- Shields the circuit board on top of a three-cell battery, and the live tabs that rise to it, from fingers and tools.
- Datum: middle of the board's top face, y to the back. The board is 44 x 64 mm and 1 mm thick.
- The cells end at y ±32.5, their axes 11.8 mm below the datum.
- In front, live 0.2 mm metal strips lie on the cell ends, up to 6.25 mm above and below the axes. From them tabs 3 mm wide climb to the board at x ±9.55 and fold over it; the one at x 9.55 slants in from x 19.1 and is upright only in its top 2 mm.
- At the back, two more such tabs fold over the board, at x -9.55 and 17.5; metal and card reach y 33.2.
- A power plug 15.8 mm wide, centred at x 6, enters from behind; its socket's body begins at y 27.3 and stands 5.8 mm high.
- Screw heads hang 4.9 mm above the board.
- Indoor use; 50 a year. It needn't come off again.

The screw heads leave 4.9 mm, so the cover is 4.2 mm high with a 1 mm roof, which gives 3.2 mm over the board. It is PETG, printed on its roof with the tongues pointing up, so it needs no support inside.

Its side walls, 1.2 mm thick, stand on the board's rim and are glued there. In front, two tongues 7 mm wide hang over the 3 mm tabs, one 6.8 mm long and the other 3.8 mm. They are printed upright, across the layers, so the front wall is 2.2 mm thick. The tongues stop 5 and 8 mm above the cells' axes and alone would leave the live metal below them bare, where a tool can short two cells. So a second insulating card like the one at the back is asked of the battery's designer, to be glued over that metal before the cover goes on: 0.5 mm thick, 56.8 mm wide and 20.9 mm high, its top edge 0.2 mm below the board's top face. The front wall stands 1.2 mm from the cell ends, which clears the card by 0.5 mm.

At the back a skirt drops 1 mm, past the board's edge, and clears the card by 0.5 mm. The socket is taller than the cover, so roof and back wall are cut open round it with 0.5 mm to spare. A small cheek beside the opening stands on the board and carries the cut end of the skirt. Were the opening's other side, at x 14.4, left without one, a tool could slip under the roof with the plug out, to the live tab 1.6 mm away. A second cheek shuts it, 1 mm thick, which leaves 0.6 mm to the tab.

The model, in build123d:

```python
"""Pack cover. Its side walls stand on the protection board's rim; two tongues hang over the tabs in front, and a skirt over the end card. The origin is on the board's top."""

from build123d import *

EDGE = 0.5  # broken edges of the roof
END_H = 7
BOTTOM_Z = 6.5
FOOT_POST = 18
TRAY_T = 3
TRAY_1_Z = BOTTOM_Z + END_H + FOOT_POST
CELL_D, CELL_L = 18.6, 65  # flat-top 18650, at its largest
CARD_T = 0.5  # insulating fibre card
CELL_PITCH = CELL_D + CARD_T
PAD_T = 2
PAD_GIVE = 0.5
CELL_Z = TRAY_1_Z + TRAY_T + PAD_T - PAD_GIVE + CELL_D / 2
STRIP_T = 0.2
GUARD_X = 44
GUARD_T = 1
GUARD_Z = CELL_Z + CELL_D / 2 + PAD_T - PAD_GIVE
GUARD_TOP = GUARD_Z + GUARD_T
COVER_H, COVER_WALL, COVER_FRONT, COVER_ROOF, COVER_GAP = 4.2, 1.2, 2.2, 1, 0.5  # hidden under the next tray
COVER_CHEEK = 1  # the cheek next to the live tab, thinner to keep clear of it
TONGUE_W, TONGUE_ENDS = 7, (5, 8)  # over the front tabs at x -9.55 and 9.55, down to these heights above the cells' axes
POWER_AT = (6, 24.5)
POWER_BAR = 3.2
POWER_FACE = 6
POWER_PIN_L = 7.5
POWER_W = 15.8
POWER_L = 12.9


def spaced(count, pitch):
    return [(k - (count - 1) / 2) * pitch for k in range(count)]


# room for the strips and an insulating card on the cells at both ends; the front card is still to be added to the battery
front, back = -CELL_L / 2 - STRIP_T - CARD_T - COVER_GAP - COVER_FRONT, CELL_L / 2 + STRIP_T + CARD_T + COVER_GAP
from_front = (Align.CENTER, Align.MIN, Align.MIN)
with BuildPart() as cover:
    with Locations((0, front)):
        Box(GUARD_X, back + COVER_WALL - front, COVER_H, align=from_front)
    chamfer(cover.edges().group_by(Axis.Z)[-1], EDGE)
    with Locations((0, front + COVER_FRONT)):
        Box(GUARD_X - 2 * COVER_WALL, back - front - COVER_FRONT, COVER_H - COVER_ROOF, align=from_front, mode=Mode.SUBTRACT)
    with Locations((0, back, -GUARD_T)):
        Box(GUARD_X, COVER_WALL, GUARD_T, align=from_front)
    with BuildSketch(Plane.XZ.offset(-front)) as apron:
        for x, end in zip(spaced(2, CELL_PITCH), TONGUE_ENDS):
            with Locations((x, 0)):
                Rectangle(TONGUE_W, GUARD_TOP - CELL_Z - end, align=(Align.CENTER, Align.MAX))
        fillet([v for v in apron.vertices() if v.Y < -GUARD_T], 1)
        Rectangle(GUARD_X, GUARD_T, align=(Align.CENTER, Align.MAX))
    extrude(amount=-COVER_FRONT)
    with Locations((POWER_AT[0], POWER_AT[1] + POWER_FACE - POWER_BAR - COVER_GAP, -GUARD_T)):  # room for the power socket
        Box(POWER_W + 2 * COVER_GAP, POWER_L, GUARD_T + COVER_H, align=from_front, mode=Mode.SUBTRACT)
    with Locations((POWER_AT[0] - POWER_W / 2 - COVER_GAP, back)):  # a cheek beside it stands on the board, and carries the skirt
        Box(COVER_WALL, POWER_PIN_L, COVER_H - COVER_ROOF, align=(Align.MAX, Align.MAX, Align.MIN))
    with Locations((POWER_AT[0] + POWER_W / 2 + COVER_GAP, back)):  # a second cheek keeps tools from the live tab on the other side
        Box(COVER_CHEEK, POWER_PIN_L, COVER_H - COVER_ROOF, align=(Align.MIN, Align.MAX, Align.MIN))

result = cover.part
```
